This plate closes the cable box at the back of a robot's base and carries everything that plugs in there.

- Datum: centre of the box's opening (218 x 110 mm), x across, y up. The box's face is 136 mm high and 250 mm wide at the foot, 243 at the top.
- Eight M5 screws into the box: (±115, ±61), (±40, ±61).
- Two heavy connectors at (-86, 0) and (-18, 0): each needs a 35 x 60 mm cutout and four M4 screws at ±16, ±41.5 from its centre.
- Two M14 air couplings at (36, -41.5) and (60, -41.5).
- A battery hatch, 92 x 84 mm, at (62, 11), with four M4 screws at ±20, ±36.5 from its centre; a 74 x 54 mm board passes through.
- No screw may open a path for water. IP56.
- Plugs are pushed and levered by hand.
- 300 a year.

The plate takes hand forces from plugs and levers and has to press a gasket, so I make it from 3 mm S235, laser-cut and zinc plated. The outline is 247 x 133 mm with 5 mm corners.

Both connector windows are 35 x 60 mm, with a 33 mm web between them. The hatch window is 78 x 58 mm: the board passes with 2 mm on each side, and the hatch keeps a rim of 7 mm or more to seal on. The air couplings get 14.2 mm holes, the box screws 5.5 mm.

Through-threads for the twelve M4 screws would leak. Instead there are twelve 5.4 mm holes for self-clinching nuts with closed ends, drilled after the laser because clinching depends on the hole's size. 3 mm of steel is ample for the nuts' 1.4 mm grip. The piece stays flat, with no bends.

The part in CadQuery (millimetres):

```python
"""Connector plate."""

import cadquery as cq


def corners(x, y, centre=(0, 0)):
    return [(centre[0] + i * x, centre[1] + j * y) for i, j in ((1, 1), (-1, 1), (-1, -1), (1, -1))]


def oblong(length, width, radius, centre=(0, 0)):
    return (
        cq.Workplane("XY")
        .box(length, width, PANEL_T, centered=(True, True, False))
        .edges("|Z")
        .fillet(radius)
        .translate((*centre, 0))
    )


BOX_W = 250
BOX_LOW = 10
BOX_TOP = 146
BOX_H = BOX_TOP - BOX_LOW
BOX_THREADS = corners(115, 61) + corners(40, 61)
PANEL_T = 3
HEAVY_AT, HEAVY_SCREWS, HEAVY_CUTOUT = [(-86, 0), (-18, 0)], (16, 41.5), (35, 60)  # size 10 B bulkhead housings
AIR_INLETS = [(36, -41.5), (60, -41.5)]
BOARD_AT = (62, 11)
HATCH_WINDOW = (78, 58)
HATCH_SCREWS = (20, 36.5)
BLIND_NUT_SHANK = 5.4
BLIND_NUT_HOLES = [p for c in HEAVY_AT for p in corners(*HEAVY_SCREWS, c)] + corners(*HATCH_SCREWS, BOARD_AT)

plate = (
    oblong(BOX_W - 3, BOX_H - 3, 5)
    .faces(">Z")
    .workplane(origin=(0, 0, PANEL_T))
    .pushPoints(BOX_THREADS)
    .hole(5.5)
    .pushPoints(AIR_INLETS)
    .hole(14.2)
    .pushPoints(BLIND_NUT_HOLES)
    .hole(BLIND_NUT_SHANK)
)

for c in HEAVY_AT:
    plate = plate.cut(oblong(*HEAVY_CUTOUT, 2, c))
plate = plate.cut(oblong(*HATCH_WINDOW, 2, BOARD_AT))

result = plate
```
